Design the rod with which a robot touches the points of reference posts.

It stands in an aluminium holder with a straight bore of 8.00 mm, open at both ends. Take the bore's lower end as zero; the upper end is at 67 mm, and an M3 set screw presses on the rod at 40 mm. The tip should lie between 100 and 135 mm. The fitter slides the rod up and down by hand to set its height, so something to grip must stick out below zero, though no more than 30 mm.

Sideways knocks at the tip reach 10 N, and the rod may give 0.05 mm at most. The eye has to see which point is being touched, yet the tip must not prick a finger or break off. It's bare, handled daily, in dry rooms. Quantity: 1,500 a year.

Daily handling without a coating calls for stainless steel, and 303 turns cleanly. I start from 9 mm bright bar, as 8 mm bar can come as small as 7.96 mm, turn it all over and grind the shank to 7.99 mm, which slides in the 8.00 bore by hand with little play.

The tip is at 110 mm, its highest setting, so 43 mm stands free of the holder. With 10 N at the tip, the rod bends by about 0.015 mm over that length, nearly two thirds of it in the slim end. But it has play in the bore, and only the set screw at 40 mm holds it. A knock toward the screw lifts the rod off the bore's far wall, so that it bends over 70 mm and gives 0.038 mm, within the limit of 0.05 mm. A 7.95 mm shank with its tip at 119 mm would bend over 79 mm and give 0.052 mm, just past it. Across the screw only friction holds the rod, and if it slips, the play round a 7.95 mm shank would let the tip swing by 0.057 mm before any bending is added. With 7.99 mm the play gives 0.011 mm and the bending, with the rod borne at the bore's two ends, 0.026 mm: 0.037 mm in all.

The holder is pressed into a bracket, which closes the lower end of its bore by about 0.02 mm, and there the rod would stick. So I ask the holder's designer to have the bore reamed to 8.00 mm after pressing, and to 8.01 mm at most: with 0.02 mm of play, a knock across the screw moves the tip by 0.049 mm. That leaves no room for a thinner shank, so it is ground to between 7.990 and 7.995 mm.

A slim cone, 24 mm long, leaves the contact point in view. It ends in a flat 1 mm across instead of a needle point, which neither pricks nor snaps.

Below the holder the rod runs on for 20 mm with the tip at 110 mm, and for 30 mm, the most allowed, with the tip at 100 mm: enough for two fingers to set the height. That end has a 1 mm chamfer, so it enters the bore easily and has no sharp rim. The shank has no groove or flat for the set screw, so any height from 100 to 110 mm can be chosen. But a steel screw would raise a burr on the shank, and with 0.01 mm of play a burr jams in the bore. So I also ask for a set screw with a brass tip.

The part in CadQuery (millimetres):

```python
"""Pointer."""

import cadquery as cq

POINTER_SHANK = 7.99  # ground; more play in the 8.00 bore would let the tip swing
POINTER_TAIL = -20
POINTER_TIP = 110  # the highest setting
POINTER_CONE = 24


def pointer_profile(d=POINTER_SHANK):
    r = d / 2
    return [(0, POINTER_TAIL), (r - 1, POINTER_TAIL), (r, POINTER_TAIL + 1), (r, POINTER_TIP - POINTER_CONE), (0.5, POINTER_TIP), (0, POINTER_TIP)]


profile = pointer_profile()

result = cq.Workplane("XZ").polyline(profile).close().revolve(360, (0, 0), (0, 1))
```
